A drone's stabilised camera hangs from four soft silicone balls, and this part links the balls to the camera mount below. Measured from the mount's pan axis, with y to the rear, the balls sit at x = ±38 mm and y = −20 and 35 mm; each is 13 mm across and snaps by a 6 mm neck into metal 2 mm thick. The mount's top is 42 x 50 mm, centred on the axis, with M3 threads at (±16.5, ±20.5). The hanging mass is about 0.5 kg, a shelf lies 12 mm above, and 300 a year are needed for outdoor use.

The balls' necks take 2 mm metal, so a flat piece of 2 mm aluminium 5052-H32, cut by laser, does the whole job without bending or machining.

The load is light: 0.5 kg is about 5 N, shared by four balls. But the balls hold it by their soft necks alone, and if these tear or pull out, nothing else in the mount keeps the camera from falling. So the plate has two 4 mm holes behind the mount, at x = ±20 mm, y = 35 mm, for safety cords slack enough to leave the balls free. The shelf's designer is asked for two 4 mm holes straight above them, where the cords are tied. The shape follows the fixings. Four arms, each 14 mm wide, reach out to the balls and give each one a full seat under its 13 mm body. A middle 44 mm wide joins the arms and covers the width of the mount. The inside corners are rounded to 5.5 mm.

There are four 6 mm holes for the necks, four 3.4 mm holes for the M3 screws and the two 4 mm holes for the cords. The plate is tumbled, so that no sharp edge cuts the silicone or the cords, and then anodised.

The model, in build123d:

```python
"""Gimbal plate."""

import math
from build123d import *

CLEAR = {2: 2.2, 2.5: 2.9, 3: 3.4, 4: 4.5}  # clearance holes
BLEND = 5.5  # radius of the outline's inside corners
DAMPER_D = 13
DAMPER_NECK = 6
GIMBAL_DAMPERS = [(x, y) for x in (-38, 38) for y in (-20, 35)]
PLATE_T = 2
GIMBAL_BASE = (42, 50, 13)
GIMBAL_BASE_SCREWS = [(x, y) for x in (-16.5, 16.5) for y in (-20.5, 20.5)]
CORD_HOLES, CORD_HOLE_D = [(-20, 35), (20, 35)], 4  # safety cords to the shelf hold the camera if the balls fail


def polar(radius, degrees, centre=(0, 0)):
    return centre[0] + radius * math.cos(math.radians(degrees)), centre[1] + radius * math.sin(math.radians(degrees))


def ring_of(radius, count, start=0):
    return [polar(radius, start + 360 * k / count) for k in range(count)]


def patch(x0, x1, y0, y1, mode=Mode.ADD):
    with Locations(((x0 + x1) / 2, (y0 + y1) / 2)):
        Rectangle(abs(x1 - x0), abs(y1 - y0), mode=mode)


def corners(sketch, inside):
    """The inside corners of a sketch, or the outside ones."""
    def filled(v):
        return sum(any(f.is_inside(p) for f in sketch.faces()) for p in ring_of_points(v))

    def ring_of_points(v):
        return [(v.X + x, v.Y + y, 0) for x, y in ring_of(0.05, 36, 3)]

    return [v for v in sketch.vertices() if (filled(v) > 19 if inside else filled(v) < 17)]


with BuildPart() as plate:
    with BuildSketch() as plan:
        for x, y in GIMBAL_DAMPERS:
            SlotCenterPoint((x / 2, y), (x, y), DAMPER_D + 1)
        patch(-GIMBAL_BASE[0] / 2 - 1, GIMBAL_BASE[0] / 2 + 1, GIMBAL_DAMPERS[0][1], GIMBAL_DAMPERS[1][1])
        fillet(corners(plan, True), BLEND)
        with Locations(*GIMBAL_DAMPERS):
            Circle(DAMPER_NECK / 2, mode=Mode.SUBTRACT)
        with Locations(*GIMBAL_BASE_SCREWS):
            Circle(CLEAR[3] / 2, mode=Mode.SUBTRACT)
        with Locations(*CORD_HOLES):
            Circle(CORD_HOLE_D / 2, mode=Mode.SUBTRACT)
    extrude(amount=PLATE_T)

result = plate.part
```
